A 27 kg transformer sits on a bracket of square steel tube, which two bolts hold down on a switchgear box outdoors. Tightening the bolts must not squeeze the tube flat. One of these parts goes round each bolt, inside the tube.

- Tube: 40 × 40 mm with 3 mm walls, so 34 mm between top and bottom wall; its ends are open.
- Bolt: M10, upright through both walls, in holes of 11 mm.
- The bolts stand 25 and 155 mm from the tube's front end, and the part has to be brought in from there.
- Clamping force of a tightened bolt: about 18 kN, all of it to pass through the part.
- Damp air inside the tube.
- Two for each switch, so 1,200 a year.

All that is asked is a strut between two walls with a bolt through it, so a plain tube does it: 33.9 mm long, 0.1 mm less than the space inside, with an 11 mm bore like the holes above and below. At the full 34 mm it would have no play to be slid in from the tube's end, and its plating would make it a little longer still. The 33.9 mm therefore includes the plating, and where the space measured in the tubes isn't 34 mm, the length follows it, always 0.1 mm less. The bolt draws the top wall down by that 0.1 mm before the part bears, which takes roughly 4 kN. That share goes down the tube's side walls, so the part gets about 14 of the 18 kN, not all of it as asked. Any play costs some of the force: 0.05 mm would halve the loss, if the tubes are even enough inside to let such a part in.

The outside diameter is the free choice. At 18 mm the ring has 159 mm² of section, and even the full 18,000 N would press it with 113 MPa, about half of what S235 bears before it yields. At 14 mm it would have only 59 mm², and 305 MPa would crush it. 18 mm also fits well within the 34 mm width inside the bracket.

It is drilled and parted from 18 mm bright bar, so the outside needs no turning and the lathe leaves both ends square. Zinc plating protects it in the damp tube.

The part in OpenSCAD (millimetres):

```openscad
// Bracket spacer.

$fn = 96;

BRACKET_H = 40;
BRACKET_WALL = 3;

outside = 18;
bore = 11;  // clearance for M10
play = 0.1;  // to slide in from the tube's end
length = BRACKET_H - 2 * BRACKET_WALL - play;  // plating included
eps = 0.01;

difference() {
    cylinder(d = outside, h = length);
    translate([0, 0, -eps])
        cylinder(d = bore, h = length + 2 * eps);
}
```
